Between a height knob and a lifting screw sits one gear, which speeds the motion up. That is your part. Quantity: 30,000 a year.

Heights start at the 13 mm pad it runs on. Its pivot is a fixed post, 8.0 mm across at the pad and 7.7 mm at the top. A plate closes the space at 15.2 mm.
- The knob's gear, acetal: 30 teeth, module 2, 20°, profile shift -0.3, axis 42 mm away, teeth from 7.8 to 14.8 mm. It drives.
- The screw's gear, acetal: 20 teeth, module 2, no shift, axis 44 mm away, teeth from 0 to 7 mm. It is driven.

The knob's gear brings up to 1.3 N m. Use is by hand, a few times a month, in a dry closed room without later greasing.

The two centre distances fix the teeth: 12 on the upper row and 24 on the lower. Both rows are one moulding, so no joint has to carry the torque between them.

Twelve teeth of 20° would be undercut without a profile shift of just under 0.3. The upper row has +0.3, which also matches the knob gear's -0.3 and keeps the 42 mm. That row carries most: 1.3 N m / 30 mm = 43 N, or about 10 MPa at the tooth's root over 7 mm.

I use PA6 because both neighbours are acetal, and unlike plastics wear less on each other when dry.

The bore tapers with the post and keeps about 0.3 mm of play along its length. Ring-shaped recesses from below and above leave walls of about 2 mm, so that the teeth don't sink. The top ends 0.4 mm under the plate. It is gated on the hub, which fills both rows evenly.

The model, in FreeCAD:

```python
"""Idler. The pad that it runs on lies at z = GEAR_Z (160.8), and its pivot is the z axis."""

import math
import FreeCAD as App
import Part
from FreeCAD import Vector

WALL = 2.5
MODULE = 2
PINION_TEETH = 12
IDLER_TEETH = 24
SHIFT = 0.3
GEAR_Z = 160.8
GEAR_T = 7
PLATE_Z = 176


def slope(degrees):
    return math.tan(math.radians(degrees))


def polar(radius, degrees):
    return radius * math.cos(math.radians(degrees)), radius * math.sin(math.radians(degrees))


def peg(x, y, z0, z1, d, draft=0.8):
    """A round boss or hole, d across at z0, that narrows toward z1."""
    height = abs(z1 - z0)
    return Part.makeCone(d / 2, d / 2 - height * slope(draft), height, Vector(x, y, z0), Vector(0, 0, z1 - z0))


def spline(points):
    curve = Part.BSplineCurve()
    curve.interpolate(points)
    return curve.toShape()


def teeth(count, z0, z1, shift=0):
    """A spur gear of 20 degrees pressure angle with a tooth on +x."""
    pitch, angle, backlash = MODULE * count / 2, math.radians(20), 0.15 * MODULE
    base, root, tip = pitch * math.cos(angle), pitch + MODULE * (shift - 1.25), pitch + MODULE * (shift + 1)

    def involute(radius):
        turn = math.acos(min(base / radius, 1))
        return math.tan(turn) - turn

    def half(radius):
        return math.degrees((MODULE * (math.pi / 2 + 2 * shift * math.tan(angle)) - backlash / 2) / (2 * pitch) + involute(pitch) - involute(radius))

    radii = [root, (max(root, base) + pitch) / 2, pitch, (pitch + tip) / 2, tip]
    edges = []
    for k in range(count):
        middle = 360 * k / count
        rise = [Vector(*polar(r, middle - half(r)), z0) for r in radii]
        fall = [Vector(*polar(r, middle + half(r)), z0) for r in reversed(radii)]
        gap = [Vector(*polar(root, middle + turn), z0) for turn in (180 / count, 360 / count - half(root))]
        edges += [spline(rise), Part.makeLine(rise[-1], fall[0]), spline(fall), Part.Arc(fall[-1], *gap).toShape()]
    return Part.Face(Part.Wire(edges)).extrude(Vector(0, 0, z1 - z0))


def ring(inner, outer, z0, z1):
    """A groove or tube between two radii at z0, with draft toward z1."""
    height = abs(z1 - z0)
    lean = height * slope(1)
    start, axis = Vector(0, 0, z0), Vector(0, 0, z1 - z0)
    return Part.makeCone(outer, outer - lean, height, start, axis).cut(Part.makeCone(inner, inner + lean, height, start, axis))


top = PLATE_Z - 0.4
idler = teeth(IDLER_TEETH, GEAR_Z, GEAR_Z + GEAR_T).fuse(teeth(PINION_TEETH, GEAR_Z + GEAR_T, top, SHIFT))
for hollow in (
    ring(6.3, 19.3, GEAR_Z, GEAR_Z + GEAR_T - WALL),
    ring(6.2, 8.4, top, GEAR_Z + GEAR_T),
    peg(0, 0, GEAR_Z, top, 8.3, 0.6),
):
    idler = idler.cut(hollow)

result = idler.removeSplitter()
Part.show(result)
```
